Job: carry a rover's steering actuator, and the wheel under it, on the side of a beam. The datum is the steering axis at the actuator's mounting face; x runs outboard, y along the beam, z up.

The beam's face stands at x = −75, from z = 0 to 60. Four M5 screws come through it at y ±30, z 10 and 50, and reach 8 past the face. At y ±30, z 30 it has a 5.03 hole and a slot for 5 mm dowels.

The actuator comes from below. Its boss, 75.96 across, rises 3 above z = 0, and a motor up to 75 wide stands above that. It has six M4 threads on 91, the first on the x axis; their screws go in from above.

A bump pushes up with 942 N, 212 from the steering axis, at worst straight outboard. Steering adds 80 N m about z. The tyre's flank sweeps round at 148 from the axis. Sand and dust everywhere; 8 a year.

At eight a year this is milled from a block of 6061-T6 and tumbled to break its edges.

The load pries the bracket off the beam: 942 N × 287 mm = 270 N m. With the top edge as heel, the lower screws have a 50 mm lever and the upper ones 10, so each lower screw pulls 270,000 × 50 / (2 × 2600) = 2.6 kN. The back is therefore 8 thick and threaded right through, which uses the screws' whole reach. The dowels sit tight in 5 mm holes in the back and take the upward push.

The bending fades toward the nose, so the outline slopes from 60 high at the beam to 20 at x = 54. The side and nose walls are 3 and the floor is 6.

The pocket is open on top, which lets the motor stand up through it and a driver reach all six M4 screws. The floor's 76 bore centres the actuator and has a chamfer to lead it in.

CAD program (OpenSCAD, mm):

```openscad
// Steering bracket. x runs outboard from the steering axis, z up from the underside.

$fn = 96;
eps = 0.01;

STEER_X = 490;
CLEAR_M4 = 4.5;
EDGE = 0.5;  // lead-in chamfer

STAGE_PCD = 91;
STAGE_PILOT = 76;
STAGE_HOLES = ring(STAGE_PCD, 6);
BEAM_W = 40;
BEAM_H = 60;
BEAM_X = 395;
BRACKET_W = 100;
BRACKET_NOSE = 54;
BRACKET_NOSE_H = 20;
BRACKET_RIDGE = 19;
BRACKET_BACK = BEAM_X + BEAM_W / 2 - STEER_X;
BRACKET_BACK_T = 8;
BRACKET_WALL = 3;
FLOOR_T = 6;
BRACKET_CORNER = 6.5;
BRACKET_HOLES = four(30, 20);  // along the beam, up from its middle
BRACKET_DOWELS = [[-30, 0], [30, 0]];
BRACKET_DOWEL_D = 5;
BRACKET_DOWEL_IN = 4.5;

start = BRACKET_BACK + BRACKET_BACK_T;
end = BRACKET_NOSE - BRACKET_WALL;
width = BRACKET_W - 2 * BRACKET_WALL;

// Points on a bolt circle.
function ring(pcd, count, start = 0) =
    [for (k = [0 : count - 1])
        let (a = start + 360 * k / count)
        pcd / 2 * [cos(a), sin(a)]];

function four(u, v) = [for (a = [-1, 1], b = [-1, 1]) [a * u, b * v]];

// Holes down from z = 0.
module drill(points, d, depth) {
    for (p = points)
        translate([p[0], p[1], -depth])
            cylinder(d = d, h = depth + eps);
}

module body() {
    rotate([90, 0, 0])
        linear_extrude(BRACKET_W, center = true)
            polygon([
                [BRACKET_BACK, 0],
                [BRACKET_NOSE, 0],
                [BRACKET_NOSE, BRACKET_NOSE_H],
                [BRACKET_BACK + BRACKET_RIDGE, BEAM_H],
                [BRACKET_BACK, BEAM_H]
            ]);
}

module pocket() {
    translate([(start + end) / 2, 0, FLOOR_T])
        linear_extrude(BEAM_H)
            offset(r = BRACKET_CORNER)
                square([end - start - 2 * BRACKET_CORNER, width - 2 * BRACKET_CORNER], center = true);
}

module pilot() {
    translate([0, 0, -eps])
        cylinder(d = STAGE_PILOT, h = FLOOR_T + 2 * eps, $fn = 192);
    translate([0, 0, -eps])
        cylinder(r1 = STAGE_PILOT / 2 + EDGE + eps, r2 = STAGE_PILOT / 2, h = EDGE + eps, $fn = 192);
}

difference() {
    body();
    pocket();
    pilot();
    translate([0, 0, FLOOR_T])
        drill(STAGE_HOLES, CLEAR_M4, FLOOR_T + eps);
    translate([start, 0, BEAM_H / 2])
        rotate([90, 0, 90])
            drill(BRACKET_HOLES, 5, BRACKET_BACK_T + eps);
    translate([BRACKET_BACK, 0, BEAM_H / 2])
        rotate([90, 0, -90])
            drill(BRACKET_DOWELS, BRACKET_DOWEL_D, BRACKET_DOWEL_IN + 0.5);
}
```
